A robot's lift carriage is pulled by a 9 mm wide toothed belt that runs behind it, and this piece bridges the gap and backs the belt where a 31 mm clamp grips five teeth of each end. Take the carriage's rear face as zero and the vertical line of its two M3 screws, 12 mm apart, as centre: the belt's back lies 29.7 mm to the rear and its middle 6.5 mm to the right, and the screws run on into the clamp. Room ends at a ball block's flank 4 mm left (from 8 mm back), a trim edge 6 mm right (5 to 7 mm back), a spine wall 16 mm right (from 11 mm back) and, at the stroke's ends, guards 19.5 mm above and 21.5 mm below the screws' middle; the belt pulls with 75 N (0.86 N m / 11.46 mm); 150 a year.

Only 10 mm is free between the ball block and the trim, yet the belt lies partly behind the trim. The holder is therefore L-shaped: a narrow stem passes through the gap and a foot turns right, against the belt's back. I mill it from 6061 aluminium and anodise it.

The stem is 6.8 mm wide. It clears the block by 0.6 mm and the trim by 2.6 mm, and keeps 1.7 mm of metal at each side of the 3.4 mm screw holes. The foot is 6 mm thick and reaches 12 mm from the screw line, 1 mm past the belt's edge. 

The part is 31 mm high, which fits between the guards and backs five belt teeth from each end. That height also resists the pull: 75 N × 30 mm on a section of 6.8 × 31 mm gives about 2 MPa. The two long screws clamp carriage, holder and belt in one stack.

The model, in build123d:

```python
"""Belt holder, drawn where it stands in the robot: x to the right, y to the rear, z up.

The carriage's rear face lies at y = 70, the screws' middle at x = 21, z = 424.5.
"""

import math
from build123d import *

PITCH = 3
CORD = 0.38
BACK = 1.18
LIFT_DRIVE = (24, 24, 486)
RAIL_Z = 424.5
LIFT_Y = 112
CLAMP_X = 21
CLAMP_Z = RAIL_Z
END_CLAMP_L = 31
WEIGHT_CLAMP_Z = 416.5
CUT = Mode.SUBTRACT
FACING = {"+Z": Rot(0, 0, 0), "-Z": Rot(180, 0, 0), "+X": Rot(0, 90, 0), "-X": Rot(0, -90, 0), "+Y": Rot(-90, 0, 0), "-Y": Rot(90, 0, 0)}


def tip_r(teeth):
    return teeth * PITCH / math.tau - CORD


def at(points, height, way="+Z"):
    """Places that face one way; points are (x, y), (y, z) or (x, z) across it."""
    return [Pos({"Z": (u, v, height), "X": (height, u, v), "Y": (u, height, v)}[way[1]]) * FACING[way] for u, v in points]


LIFT_R = tip_r(LIFT_DRIVE[0])
CLAMP_HOLES, WEIGHT_HOLES = ([(CLAMP_X, z - 6), (CLAMP_X, z + 6)] for z in (CLAMP_Z, WEIGHT_CLAMP_Z))


def level(z):
    return Plane.XY.offset(z)


def patch(x0, x1, y0, y1, r=0, mode=Mode.ADD):
    with Locations(((x0 + x1) / 2, (y0 + y1) / 2)):
        RectangleRounded(x1 - x0, y1 - y0, r, mode=mode) if r else Rectangle(x1 - x0, y1 - y0, mode=mode)


def posts(points, d, start, end, axis="Z", mode=Mode.ADD):
    with Locations(*at(points, (start + end) / 2, "+" + axis)):
        Cylinder(d / 2, abs(end - start), mode=mode)


def holes(points, d, start, end, axis="Z"):
    posts(points, d, start, end, axis, CUT)


face = LIFT_Y - LIFT_R - BACK
with BuildPart() as holder:
    with BuildSketch(level(CLAMP_Z - END_CLAMP_L / 2)) as outline:
        patch(CLAMP_X - 3.4, CLAMP_X + 3.4, 70, face)
        patch(CLAMP_X, 33, face - 6, face)
        fillet(outline.vertices().sort_by_distance((CLAMP_X + 3.4, face - 6))[0], 5.5)
    extrude(amount=END_CLAMP_L)
    holes(CLAMP_HOLES, 3.4, 70, face, "Y")

result = holder.part
```
